A jewelry chest is kept shut by a hook on the lid that swings under a stud on the body. Each of the two turns or stands on a post, and each post needs a base: 6,000 bases a year.

- Post, at the base's centre: 2.5 mm shank, 4.5 mm shoulder on the outer face, and a tail behind that rolls out to 3.75 mm wide and 0.5 mm high.
- Mounting: 0.8 mm copper sheet with two holes 2.7 mm wide, 9 mm each side of the centre, for 2.5 mm rivets with 7 mm heads. The base must lie flat on it.
- On the lid the skirt is 10 mm high, its top 3.5 mm rounded off, and the holes are 4.75 mm above its lower edge.
- A spring 7.6 mm across presses on the lid's base with 26 N. It sits in a cup in the hook's back, whose rim, 10 mm across, turns 0.2 mm above the outer face. Beyond the rim the hook sweeps 0.9 mm above that face; the lid's rivet heads are 1.1 mm high.
- Load: 20 N along the sheet, up to 5.6 mm out from the face.
- It is on show, in an antique finish.

One shape serves both places, so 6,000 a year share one die, and zinc die casting gives the raised form, the recesses and the holes together. It is then plated.

The plate is a round-ended oblong, 27.5 x 9.5 x 3.2 mm, with 3 degrees of draft and a 1.8 mm rounded front edge. That rounding would cut into the spring's seat, so a round pad of 4.7 mm radius at the base stays flat to the full height.

The rivet heads sit in recesses 7.2 mm wide and 0.7 mm deep. Heads 1.1 mm high then stand only 0.4 mm above the face, and the hook clears them by 0.5 mm. The cup's rim turns lower than their tops but passes beside them: it reaches 5 mm from the centre, and the heads begin at 9 - 3.5 = 5.5 mm.

Behind the post, a pocket 5.5 mm wide and 0.8 mm deep takes the rolled tail, so the back lies flat on the sheet; on the lid its top 3 mm overhangs the rounded edge. It leaves 2.4 mm of metal for the post to grip.

The model, in CadQuery:

```python
"""Latch plate. One casting serves on the lid and as the keeper."""

import cadquery as cq

RIVET_D = 2.5
HOLE_PLAY = 0.2
HOLE_D = RIVET_D + HOLE_PLAY
PLATE_H, PLATE_T, PLATE_PITCH, PLATE_EDGE_R, PAD_R, DRAFT = 9.5, 3.2, 18, 1.8, 4.7, 3
RECESS_D, RECESS_H = 7.2, 0.7
POCKET_D, POCKET_H = 5.5, 0.8  # behind the plate, for the post's tail
SEAT_T = PLATE_T - RECESS_H


def tail_pocket():
    return cq.Workplane("XY").circle(POCKET_D / 2).extrude(POCKET_H, taper=2 * DRAFT)


plate = (
    cq.Workplane("XY")
    .slot2D(PLATE_PITCH + PLATE_H, PLATE_H)
    .extrude(PLATE_T, taper=DRAFT)
    .edges(">Z")
    .fillet(PLATE_EDGE_R)
)
# a flat seat for the spring and its cup
pad = cq.Workplane("XY").circle(PAD_R).extrude(PLATE_T, taper=DRAFT)
recesses = (
    cq.Workplane("XY")
    .workplane(offset=SEAT_T)
    .rarray(PLATE_PITCH, 1, 2, 1)
    .circle(RECESS_D / 2)
    .extrude(RECESS_H, taper=-2 * DRAFT)
)
plate = plate.union(pad).cut(recesses).cut(tail_pocket())

result = (
    plate.faces(">Z")
    .workplane(origin=(0, 0, PLATE_T))
    .rarray(PLATE_PITCH / 2, 1, 3, 1)
    .hole(HOLE_D)
)
```
